The front end of a hand-held magnet tester touches the magnet and closes the tool's tube. Take the tube's front face as datum. The tube measures 24.5 x 14.5 mm with 5 mm corners, its top and bottom each crowned by 0.9 mm within that height, and a moulding gate of 2.5 x 0.8 mm, 6.5 mm below the axis, may leave 0.5 mm standing on that face. A circuit board, 1.2 mm thick with its underside on the axis, reaches 17.5 mm ahead, where it is 15.8 mm wide. In front of it a Hall sensor, 5.2 mm wide and 3.6 mm high, has its face at 20.6 mm; that face should lie within 1 mm of the outside. The 60 g tool may fall 1 m on its tip, with board and cells pushing forward. No magnetic metal is allowed here, and 50,000 are needed yearly.

ABS is not magnetic, takes glue and moulds in two plates parted at the collar's rim. Glue also avoids screws beside the sensor.

The collar laps the tube by 4 mm, with 0.1 to 0.18 mm a side for adhesive. A pocket 0.8 mm deep in its shoulder clears the gate's remnant.

From the collar, 26.7 mm wide, the outside tapers to a tip of 17.5 x 7.6 mm. The tip wall is 0.9 mm, and 0.5 mm of air keeps tolerances from pressing on the sensor. That puts the sensor's face 1.4 mm behind the outside, so the 1 mm aim is missed; I prefer that to a thinner wall on the face that strikes magnets.

Two ribs with 1.4 mm slots hold the board's end, and funnels lead it in. Two cross ribs, one each side of the sensor, stop the board over two faces of 4.4 x 1.2 mm, about 10.5 mm² in all. In a fall the board therefore pushes on the nose and not on the sensor.

The model, in FreeCAD:

```python
"""Nose. x runs along the tool from its rear end to the tip, so the tube's front face is at x = 134; z = 0 is the axis."""

import math
import FreeCAD as App
import Part
from FreeCAD import Vector

PEN_L = 156
DRAFT = 0.5
WALL = 1.2
BODY_W = 24.5
BODY_H = 14.5
BODY_R = 5
CROWN = 0.9
COLLAR_X, COLLAR_L, COLLAR_T, TAPER_X = 130, 5.8, 1, 137.5
TAPER, TIP = (21.5, 12.5, 2.5), (17.5, 7.6, 1.8)  # width, height, corner
BAY_W, BAY_H, BAY_R = 21.4, 11, 4.5  # the cells' room in the tube; the nose's own room starts a little wider and higher
LAP = 4
TIP_WALL = 0.9
NOSE_RIB_Y = 5.2
BUTT_Y, BUTT_W = 6, 5  # the board's front end bears on these ribs either side of the sensor
GATE_W, GATE_H, GATE_Z, GATE_ROOM = 2.5, 0.8, -6.5, 0.8  # the body's gate, on its front end under the collar
BOARD_PLAY = 0.2
BOARD_Z = 0
BOARD_T = 1.2
BOARD_END = 151.5
BODY_END = COLLAR_X + LAP


def slope(angle):
    return math.tan(math.radians(angle))


def section(x, width, height, corner, crown=CROWN):
    """The pen's outline across its axis: crowned above and below, with round corners."""
    y, z = width / 2, height / 2
    # centre of the corner's arc, and the angle it turns through from the side to the top
    mid_y = y - corner
    if crown:
        radius = (y**2 + crown**2) / (2 * crown)
        mid_z = z - radius + math.sqrt((radius - corner) ** 2 - mid_y**2)
        turn = math.acos(mid_y / (radius - corner))
    else:
        mid_z = z - corner
        turn = math.pi / 2

    right = [
        Vector(x, mid_y + corner * math.cos(a), mid_z + corner * math.sin(a))
        for a in (0, turn / 2, turn)
    ]
    upper = right + [Vector(x, -p.y, p.z) for p in reversed(right)]
    lower = [Vector(x, -p.y, -p.z) for p in upper]

    edges = []
    for half, other, crest in ((upper, lower, z), (lower, upper, -z)):
        edges.append(Part.Arc(half[0], half[1], half[2]))
        if crown:
            edges.append(Part.Arc(half[2], Vector(x, 0, crest), half[3]))
        else:
            edges.append(Part.LineSegment(half[2], half[3]))
        edges.append(Part.Arc(half[3], half[4], half[5]))
        edges.append(Part.LineSegment(half[5], other[0]))
    return Part.Wire([edge.toShape() for edge in edges])


def lofted(*rows):
    """A solid through sections (x, width, height, corner, crown), straight between them."""
    return Part.makeLoft([section(*row) for row in rows], True, True)


def cone(x0, x1, width, height, corner, step):
    """A lead-in along the pen that narrows by step a side from x0 to x1, where it has these sizes."""
    return lofted(
        (x0, width + 2 * step, height + 2 * step, corner + step, 0),
        (x1, width, height, corner, 0),
    )


def drafted(x0, x1, width, height, corner):
    """A bar along the pen that narrows by the draft from x0 to x1, where it has these sizes."""
    return cone(x0, x1, width, height, corner, abs(x1 - x0) * slope(DRAFT))


def nose_form():
    width, height, corner = BODY_W + 2 * COLLAR_T, BODY_H + 2 * COLLAR_T, BODY_R + COLLAR_T
    return lofted(
        (COLLAR_X, width + 0.2, height + 0.2, corner, CROWN),
        (COLLAR_X + COLLAR_L, width, height, corner, CROWN),
        (TAPER_X, *TAPER, 0.3),
        (PEN_L, *TIP, 0.1),
    )


def nose_room():
    """The socket for the body and the room behind the tip, with two slotted ribs for the board and two that stop its end."""
    start, end, slot = TAPER_X - WALL, PEN_L - TIP_WALL, (2 * NOSE_RIB_Y + 2.6, BOARD_T + BOARD_PLAY, 0.1)
    board_mid = BOARD_Z + BOARD_T / 2
    room = lofted(
        (BODY_END, BAY_W + 0.8, BAY_H + 1.2, BAY_R, 0.3),
        (start, TAPER[0] - 2.2, TAPER[1] - 2.2, 2, 0.3),
        (end, TIP[0] - 2, TIP[1] - 2, 0.8, 0.1),
    )

    rib = drafted(end, start, 0.9, BODY_H, 0.2)
    for y in (-NOSE_RIB_Y, NOSE_RIB_Y):
        room = room.cut(rib.translated(Vector(0, y, 0)))

    room = room.fuse(drafted(BODY_END, BOARD_END, *slot).translated(Vector(0, 0, board_mid)))
    room = room.fuse(cone(start, start + 4, *slot, 1.8).translated(Vector(0, 0, board_mid)))

    butt = drafted(end, BOARD_END, BUTT_W, BOARD_T, 0.2)
    for y in (-BUTT_Y, BUTT_Y):
        room = room.cut(butt.translated(Vector(0, y, board_mid)))

    room = room.fuse(
        lofted(
            (COLLAR_X, BODY_W + 0.35, BODY_H + 0.35, BODY_R + 0.15),
            (BODY_END, BODY_W + 0.2, BODY_H + 0.2, BODY_R + 0.1),
        )
    )
    # a pocket in the shoulder clears the vestige of the body's gate
    gate = drafted(BODY_END, BODY_END + GATE_ROOM, 2 * GATE_W, 2 * GATE_H, 0.3)
    return room.fuse(gate.translated(Vector(0, 0, GATE_Z)))


result = nose_form().cut(nose_room()).removeSplitter()
Part.show(result)
```
